A slewing drive's housing is open at the top round its turning ring, and this part closes that gap against rain, dust and hose water. Measured down from the housing's rim, the seat is a 460 mm bore 12 mm deep, ending on a ledge that leaves a 450 mm opening. The turning ring is a smooth 425 mm cylinder over that whole depth and moves at 1 rpm at most. Inside the seal goes a steel angle ring, 457.6 mm outside, 438 mm in the bore, 10 mm high and 1.2 mm thick, with its flat flange uppermost. Spent grease has to escape past the lip at the yearly greasing. Temperatures run from -30 to +60 C.

A plain rubber ring this large would creep out of its seat, so the NBR is compression moulded over the steel ring. The heel is 460.6 mm across, 0.3 mm a side more than the seat, and 1.5 mm of rubber outside the steel takes up the press fit and seals the bore.

The lip stands free of the steel for about 7 mm, enough to follow the turning ring. Its edge is 0.8 mm smaller in radius than the cylinder, and it slopes up toward that cylinder, so grease pumped from below lifts it and gets out. The edge is a 1.2 mm flat, and the mould parts at the top of lip and heel.

The steel must not shift while the rubber flows, so ribs in the mould hold it down. They leave 45 notches in the top, 1 mm deep, that reach the steel.

The part in build123d (millimetres):

```python
"""Outer seal."""

from build123d import *

FLANGE_D = 425
SEAL_D, NOTCHES, NOTCH_DEPTH = 460, 45, 1
SEAL_H, CASE_D, CASE_BORE, CASE_T, CASE_H, CASE_BEND = 12, 457.6, 438, 1.2, 10, 2


def corners(sketch, *places):
    return [sketch.vertices().sort_by_distance((*p, 0))[0] for p in places]


def ring_of(*section):
    with BuildPart() as ring:
        with BuildSketch(Plane.XZ):
            Polygon(*section, align=None)
        revolve(axis=Axis.Z)
    return ring.part


def make_seal_case():
    """The steel angle ring inside the outer seal; the inner face of its flange is z = 0"""
    wall, top = CASE_D / 2 - CASE_T, CASE_H - CASE_T
    with BuildPart() as case:
        with BuildSketch(Plane.XZ) as section:
            Polygon((CASE_BORE / 2, 0), (CASE_BORE / 2, -CASE_T), (CASE_D / 2, -CASE_T), (CASE_D / 2, top), (wall, top), (wall, 0), align=None)
            fillet(corners(section, (wall, 0)), CASE_BEND)
            fillet(corners(section, (CASE_D / 2, -CASE_T)), CASE_BEND + CASE_T)
        revolve(axis=Axis.Z)
    return case.part


CASE_PLACE = Pos(0, 0, -NOTCH_DEPTH - CASE_T) * Rot(180, 0, 0)


def outer_seal_body():
    """Its top is z = 0. The notches are left by the ribs that hold the case in the mould."""
    heel, lip = SEAL_D / 2 + 0.3, FLANGE_D / 2 - 0.8
    with BuildPart() as seal:
        add(ring_of((heel - 2, 0), (heel, -1), (heel, 1 - SEAL_H), (heel - 0.5, -SEAL_H), (heel - 3.7, -SEAL_H), (heel - 4.2, -4.2), (lip + 4, -4.2),
                    (lip, -2.2), (lip, -1), (lip + 1, -0.6), (lip + 4, -1.8), (lip + 6, 0)))
        with PolarLocations(SEAL_D / 2 - 7, NOTCHES, 1):
            Box(6.5, 1.5, 2 * NOTCH_DEPTH, mode=Mode.SUBTRACT)
    return seal.part


with BuildPart() as seal:
    add(outer_seal_body())
    add(CASE_PLACE * make_seal_case(), mode=Mode.SUBTRACT)

result = seal.part
```
